This part closes one end of a worm-gear housing, holds the worm's bearing in it against 3.4 kN of end thrust, and at the driven end also centres the gearmotor. Taking the housing's end face as datum, the bore is 35 mm (34.99) and the bearing's outer ring lies 3 mm inside. A shim of 34.8 × 25 mm, nominally 0.5 mm thick and peeled to suit, goes between. The motor has a 32 mm boss, 3 mm high, and four M5 screws on a 44 mm circle that run through the whole housing. The housing's sides are flat, 27 mm from the axis, and on a third side the wheel's teeth come within 28 mm of the axis at the end face. The shop needs 24 a year.

The ring has to be round, concentric and cheap to repeat, so it is turned from 6061-T6 bar, parted off and drilled.

A 34.94 mm spigot centres it in the housing, and a 32.05 mm bore centres the motor's boss. The spigot is 2.5 mm long, which stops 0.5 mm short of the bearing. The shim fills that gap, so the end play is set by peeling and not by a tight length tolerance. The spigot's wall is only 1.45 mm, but even at its chamfered end the thrust spreads over 119 mm², which is 28 MPa.

The flange is 3 mm thick, the same as the boss's height. Its 53 mm diameter leaves 1.75 mm of metal outside the 5.5 mm screw holes. It also stays inside the housing's flat sides and at least 1.5 mm clear of the wheel's teeth. Both ends of the housing take the same ring.

The model, in build123d:

```python
"""Worm ring."""

from collections import namedtuple
from functools import cache
from build123d import *

CLEAR = {3: 3.4, 4: 4.5, 5: 5.5, 6: 6.6, 8: 9}
SLIP = 0.05


class Bearing(namedtuple("Bearing", "bore outside width flange", defaults=[0])):
    @property
    def seat(self):
        """Housing bore, M7."""
        return round(self.outside - 0.01, 2)


B7003 = Bearing(17, 35, 10)
WORM_SEAT = 27
WORM_END = WORM_SEAT + B7003.width
HOUSING_L = 80
RING_D, RING_T = 53, 3
WORM_SHIM = (34.8, 25, 0.5)  # under each ring, peeled to the measured gap: one lines up the worm's cross hole with the motor shaft's, for the pin that joins them, and the other leaves 0.02 of end play at most
Motor = namedtuple("Motor", "stages boss circle")
JOINT_MOTOR = Motor(((52, 46), (50, 56), (44, 8)), 32, 44)


def polar(radius, angle):
    return Vector(radius, 0).rotate(Axis.Z, angle)


def circle_of(diameter, count, start=0):
    return [Location(polar(diameter / 2, start + 360 * k / count)) for k in range(count)]


def half_section(*corners):
    """Half section of a turned piece; corners are (diameter, z) or (diameter, z, chamfer)."""
    with BuildSketch(Plane.XZ) as section:
        Polygon(*[(d / 2, z) for d, z, *_ in corners], align=None)
        for d, z, *edge in corners:
            if edge:
                chamfer(section.vertices().sort_by_distance((d / 2, z))[0], edge[0])
    return section.sketch


@cache
def make_worm_ring():
    """Holds a bearing in the housing, over a shim, and centres the motor."""
    bore, spigot, reach = JOINT_MOTOR.boss + SLIP, B7003.seat - SLIP, WORM_END + WORM_SHIM[2] - HOUSING_L / 2
    with BuildPart() as ring:
        revolve(half_section((bore, reach), (spigot, reach, 0.3), (spigot, 0), (RING_D, 0), (RING_D, RING_T), (bore, RING_T)), axis=Axis.Z)
        with Locations(*circle_of(JOINT_MOTOR.circle, 4, 45)):
            Hole(CLEAR[5] / 2)
    return ring.part


result = make_worm_ring()
```
